The customer's control arm fits on this part, the last gear of a small servo. Heights are in millimetres from the hub it rests on.

- Below: a 1.0 sensor shaft with a flat leaving 0.75, tip at 1.85. At mid-travel the flat faces the driving pinion. It must turn with the part but take almost no thrust.
- Driving pinion, 4.3 away: 10 teeth, module 0.25, 25°, shift +0.1, tip 3.04, height −0.3 to 2.2; ratio 2.5:1.
- Cover: ceiling at 3.25, chamber radius 3.4, bearing bore 3.96 from 3.25 to 4.10.
- Two stop ribs hang to 2.25, inner radius 2.33, their faces 110° either side of the direction away from the pinion, where the stop points at mid-travel. Travel is ±90°; stop before ±110°.
- Arm: 20-tooth spline, 3.9 over tips, 3.65 at roots, socket 2.0 deep with a 0.8 floor, held by a 1.4 × 4 screw.

Loads are 20 mN m and 2.9 N sideways on the arm, 7 from the axis, plus pushes and pulls while fitting it. Make 300,000 yearly.

Gear, journal, stop and spline share one axis, so they are one acetal moulding; acetal slides well and keeps its strength in damp air.

The wheel has 25 teeth and a 2.0 face for 20/3.07 = 6.5 N. Above it, a 4.5 collar stops 0.2 under the ceiling and takes any pull. The 3.9 journal runs in the cover, and the spline continues at the same diameter, so the cover slips over it.

A lug 24° wide reaches radius 3.3. It meets the ribs at ±98° over 0.8 × 0.97, which is 9 MPa at stall.

The socket has 0.02 of play on the shaft. Two small ribs crush by 0.03 against the flat to remove angular slack, yet still let the shaft slide. The socket ends 0.3 above the shaft's tip, so a push goes to the hub below.

The screw's 1.1 pilot is 3.7 deep and leaves 0.7 above the socket. A groove under the wheel evens the wall.

The part in CadQuery (millimetres):

```python
"""Output gear. A push on the spline ends on the second gear's hub, a pull on the collar; the sensor's shaft gets no more than the grip of the socket's ribs.
The part stands on that hub at z = 0. CEILING and the constants ending in _Z or _TOP are heights from the servo's bottom face, 13.15 lower."""

import math
import cadquery as cq

TOWER_TOP = 17.0
EDGE_R = 0.35
WALL = 0.6
LEAD_IN = 0.12  # at the mouths of bores
RUN = 0.03  # by which the spline's blank exceeds the tips, on the radius
RING_H = 0.25
CEILING = TOWER_TOP - WALL
OUTPUT_WHEEL = (0.25, 25, -0.39, 6.48, 5.69)
PRESSURE_ANGLE, BACKLASH = 25, 0.02
FIRST_FACE, SECOND_FACE, THIRD_FACE, OUTPUT_FACE = 0.5, 0.6, 1.2, 2.0
END_FLOAT = 0.2
WHEEL_GAP = 0.3
FIRST_Z = 9.95  # the wheels' undersides
SECOND_Z = FIRST_Z + FIRST_FACE + WHEEL_GAP
THIRD_Z = SECOND_Z + SECOND_FACE + WHEEL_GAP
OUTPUT_Z = THIRD_Z + THIRD_FACE + WHEEL_GAP
GATE_SUNK = 0.2
SPLINE_D, SPLINE_ROOT_D, SPLINE_TEETH, SPLINE_TOP, SPLINE_EDGE = 3.9, 3.65, 20, 19.7, 0.35
HORN_PILOT, HORN_PILOT_DEPTH = 1.1, 3.7
COLLAR_D = 4.5
SOCKET_PLAY, SOCKET_END, KEY_RIB_D, KEY_RIB_L, KEY_RIB_PITCH, KEY_RIB_CRUSH = 0.02, 0.3, 0.2, 1.0, 0.5, 0.03
WEB_GROOVE, WEB_GROOVE_DEPTH, RIM_R = (1.1, 1.85), 1.1, 2.45  # radii and depth
LUG_R = 3.3
LUG_ANGLE = 24
POT_SHAFT, POT_FLAT, POT_SHAFT_TOP = 1.0, 0.75, 15.0


def polar(radius, angle):
    return radius * math.cos(math.radians(angle)), radius * math.sin(math.radians(angle))


def gear_outline(gear):
    """Involute teeth with a full round at the root, tangent to both flanks; the first points along +X."""
    module, teeth, shift, tip_d, foot_d = gear
    alpha = math.radians(PRESSURE_ANGLE)
    pitch_r = module * teeth / 2
    base_r, tip_r, foot_r = pitch_r * math.cos(alpha), tip_d / 2, foot_d / 2
    thickness = module * (math.pi / 2 + 2 * shift * math.tan(alpha)) - BACKLASH / 2

    def half_angle(r):
        roll = math.acos(base_r / r)
        return math.degrees(thickness / (2 * pitch_r) + math.tan(alpha) - alpha - math.tan(roll) + roll)

    step = 360 / teeth
    middle_r = (foot_r + tip_r) / 2
    outline = cq.Workplane("XY").moveTo(*polar(foot_r, -half_angle(foot_r)))
    for k in range(teeth):
        rise, fall = (
            [polar(r, k * step + side * half_angle(r)) for r in (foot_r, middle_r, tip_r)] for side in (-1, 1)
        )
        outline = (
            outline.threePointArc(rise[1], rise[2])
            .lineTo(*fall[2])
            .threePointArc(fall[1], fall[0])
            .tangentArcPoint(polar(foot_r, (k + 1) * step - half_angle(foot_r)), relative=False)
        )
    return outline.close()


def spline_outline(tip_d=SPLINE_D, root_d=SPLINE_ROOT_D, teeth=SPLINE_TEETH):
    tooth = [(root_d / 2, -0.42), (tip_d / 2, -0.2), (tip_d / 2, 0.2), (root_d / 2, 0.42)]
    points = [polar(r, (k + share) * 360 / teeth) for k in range(teeth) for r, share in tooth]
    return cq.Workplane("XY").polyline(points).close()


def mouth(diameter, way, z):
    """Lead-in of a bore that runs up (1) or down (-1) from height z."""
    wide, narrow = diameter / 2 + LEAD_IN, diameter / 2 - LEAD_IN
    return cq.Solid.makeCone(wide, narrow, 2 * LEAD_IN, cq.Vector(0, 0, z), cq.Vector(0, 0, way))


collar, journal, top = CEILING - END_FLOAT - OUTPUT_Z, TOWER_TOP + RING_H - OUTPUT_Z, SPLINE_TOP - OUTPUT_Z
lug = (
    cq.Workplane("XY")
    .moveTo(0, 0)
    .lineTo(*polar(LUG_R, 180 - LUG_ANGLE / 2))
    .threePointArc((-LUG_R, 0), polar(LUG_R, 180 + LUG_ANGLE / 2))
    .close()
    .extrude(collar)
)
spline = (
    cq.Workplane("XY", origin=(0, 0, journal))
    .circle(SPLINE_D / 2 + RUN)
    .extrude(top - journal)
    .faces(">Z")
    .edges()
    .fillet(SPLINE_EDGE)
    .intersect(spline_outline().extrude(top))
)
gear = (
    gear_outline(OUTPUT_WHEEL)
    .extrude(OUTPUT_FACE)
    .union(cq.Workplane("XY").circle(COLLAR_D / 2).extrude(collar))
    .union(cq.Workplane("XY").circle(SPLINE_D / 2).extrude(journal))
    .union(lug)
    .union(spline)
)

# cored to an even wall
groove = (
    cq.Workplane("XY")
    .circle(WEB_GROOVE[1])
    .circle(WEB_GROOVE[0])
    .extrude(WEB_GROOVE_DEPTH)
    .faces(">Z")
    .edges()
    .fillet(EDGE_R)
)
gear = gear.cut(groove)

# the step that the gates stand in
gear = gear.cut(cq.Workplane("XY").circle(RIM_R).circle(WEB_GROOVE[0]).extrude(GATE_SUNK))

# socket, with its floor clear of the shaft's tip, and the two ribs on its flat
floor = POT_SHAFT_TOP + SOCKET_END - OUTPUT_Z
socket_r = (POT_SHAFT + SOCKET_PLAY) / 2
flat = POT_FLAT - POT_SHAFT / 2
socket_flat = flat + KEY_RIB_CRUSH
half_flat = math.sqrt(socket_r**2 - socket_flat**2)
socket = (
    cq.Workplane("XY")
    .moveTo(socket_flat, half_flat)
    .threePointArc((-socket_r, 0), (socket_flat, -half_flat))
    .close()
    .extrude(floor)
)
ribs = (
    cq.Workplane("XY", origin=(flat - KEY_RIB_CRUSH + KEY_RIB_D / 2, 0, floor))
    .rarray(1, KEY_RIB_PITCH, 1, 2)
    .circle(KEY_RIB_D / 2)
    .extrude(-KEY_RIB_L)
)
gear = gear.cut(socket).union(ribs).cut(mouth(POT_SHAFT + SOCKET_PLAY, 1, 0))

pilot = cq.Workplane("XY", origin=(0, 0, top)).circle(HORN_PILOT / 2).extrude(-HORN_PILOT_DEPTH)
gear = gear.cut(pilot).cut(mouth(HORN_PILOT, -1, top))

result = gear
```
